Needed: the part that joins two pairs of toggle links to the pull tube of a hand riveter. Datum: the tube's axis and the line through both link pins.
- Tube: an M12 x 1 thread, with a 15.92 mm shoulder 8.5 mm ahead of the pin line.
- Links: two 3 mm plates a side, ends rounded to 5.5 mm radius. Their pins lie 13 mm off the axis. They run forward and outward at 14 to 28 degrees.
- Pins: screws with a 5.97 mm shank, 16 mm from head to washer.
- Closing stop: each handle's inner face arrives 21.5 mm off the axis at the pin line, sloping outward to the rear by 11 degrees. It is 10 mm wide with a 6.4 mm slot along its middle. Stop load: 1.5 kN.
- Behind, 8.5 mm from the pin line, sits a plastic cap with a 2.8 mm floor and a 17.2 mm hole. It must not turn, and the tube's rear nut, on a 24 mm washer, must not squeeze it.
- Pull 12 kN; up to 6.8 kN from each pair of links.
- Yearly need: 10,000.

Loads come in at both sides and leave in the middle, so this is a compact bar with a barrel round the thread. At 10,000 a year I drop forge it in 42CrMo4 with 5 degrees of draft, then mill only what mates.

A 6.4 mm slot on each side takes the 6 mm pair of links and leaves two lugs of 4.8 mm: 6800 / (2 x 4.8 x 6) = 118 MPa in bearing. The slot's floor is 7.1 mm off the axis. That clears the links' round ends by 0.4 mm and leaves 1.1 mm outside the thread.

The flanks are milled at 11 degrees to lie flat on the handles. They touch over about 49 mm2 a side, so the stop load gives 31 MPa.

A 17 mm boss, 2.8 mm long, reaches through the cap's floor, so the nut's washer jams on steel. The slots run right through to the rear face, where they can key the cap.

The model, in FreeCAD:

```python
"""Crosshead."""

from math import cos, radians, sin, sqrt, tan
import FreeCAD as App
import Part
from FreeCAD import Vector

PIVOT_X, PIVOT_Y, PIN_D = 58, 19.5, 6
CRANK, LINK_L = 11, 34.5  # the pull is 34 times one hand's force when open, 86 times when closed
CROSS_Y = 13
SPREAD = 11
CRANK_X, CRANK_Y = PIVOT_X + CRANK * cos(radians(SPREAD)), PIVOT_Y + CRANK * sin(radians(SPREAD))
CROSS_X = CRANK_X + sqrt(LINK_L**2 - (CRANK_Y - CROSS_Y) ** 2)
TUBE_THREAD = 12
CROSS_L, CROSS_CORNER = 17, 3
CROSS_T, BARREL_D, FORGE_DRAFT, FORGE_STOCK = 16, 20, 5, 1.8
SLOT_W, SLOT_Y = 6.4, 7.1
BOSS_D = 17  # reaches through the cap's floor, so that the rear nut jams steel on steel
CAP_FLOOR = 2.8
ARM_W = 16
ARM_OFFSET = 1.5


def crosshead_plan(stock=0, inset=0):
    """Its flanks lie along the inner faces of the closed handles."""
    slope, x = tan(radians(SPREAD)), CROSS_L / 2 + stock - inset
    y = PIVOT_Y + (ARM_OFFSET - ARM_W / 2) / cos(radians(SPREAD)) + (CROSS_X - PIVOT_X) * slope + stock
    y -= inset / cos(radians(SPREAD))
    return [(-x, x * slope - y), (x, -x * slope - y), (x, y + x * slope), (-x, y - x * slope)]


def prism(points, height):
    """Stands astride the XY plane."""
    outline = Part.makePolygon([Vector(x, y, -height / 2) for x, y in points + points[:1]])
    return Part.Face(outline).extrude(Vector(0, 0, height))


def upright_edges(shape):
    return [e for e in shape.Edges if e.BoundBox.ZLength > 1]


def cylinder_along_x(diameter, x, length):
    """Its seam lies on the +Y side, where the slot is."""
    cylinder = Part.makeCylinder(diameter / 2, length)
    cylinder.Placement = App.Placement(Vector(x, 0, 0), App.Rotation(Vector(1, 1, 1), 120))
    return cylinder


def crosshead_forging():
    barrel = cylinder_along_x(BARREL_D, -CROSS_L, 2 * CROSS_L)
    # milling removes the drafted sides and leaves only part of the rounded rim,
    # so the sides stand upright here, tangent to that rim
    rim = 1.5
    inset = CROSS_T / 2 * tan(radians(FORGE_DRAFT)) - rim * (1 - tan(radians(45 - FORGE_DRAFT / 2)))
    pad = prism(crosshead_plan(FORGE_STOCK, inset), CROSS_T)
    pad = pad.makeFillet(CROSS_CORNER + 1 - inset, upright_edges(pad))
    pad = pad.makeFillet(rim, [e for e in pad.Edges if e.BoundBox.ZLength < 1])
    return pad.fuse(barrel)


# the milled flanks are the handles' closing stop
body = prism(crosshead_plan(), 2 * BARREL_D)
body = body.makeFillet(CROSS_CORNER, [e for e in upright_edges(body) if e.CenterOfMass.x > 0])
boss = cylinder_along_x(BOSS_D, CROSS_L / 2, CAP_FLOOR)
bore = cylinder_along_x(TUBE_THREAD, -CROSS_L, 2 * CROSS_L)
slots = [
    Part.makeBox(2 * CROSS_L, 20, SLOT_W, Vector(-CROSS_L, y, -SLOT_W / 2))
    for y in (SLOT_Y, -SLOT_Y - 20)
]
pins = [
    Part.makeCylinder(PIN_D / 2, 2 * BARREL_D, Vector(0, y, -BARREL_D))
    for y in (CROSS_Y, -CROSS_Y)
]

result = body.fuse(boss).common(crosshead_forging())
for tool in [bore] + slots + pins:
    result = result.cut(tool)
result = result.removeSplitter()
Part.show(result)
```
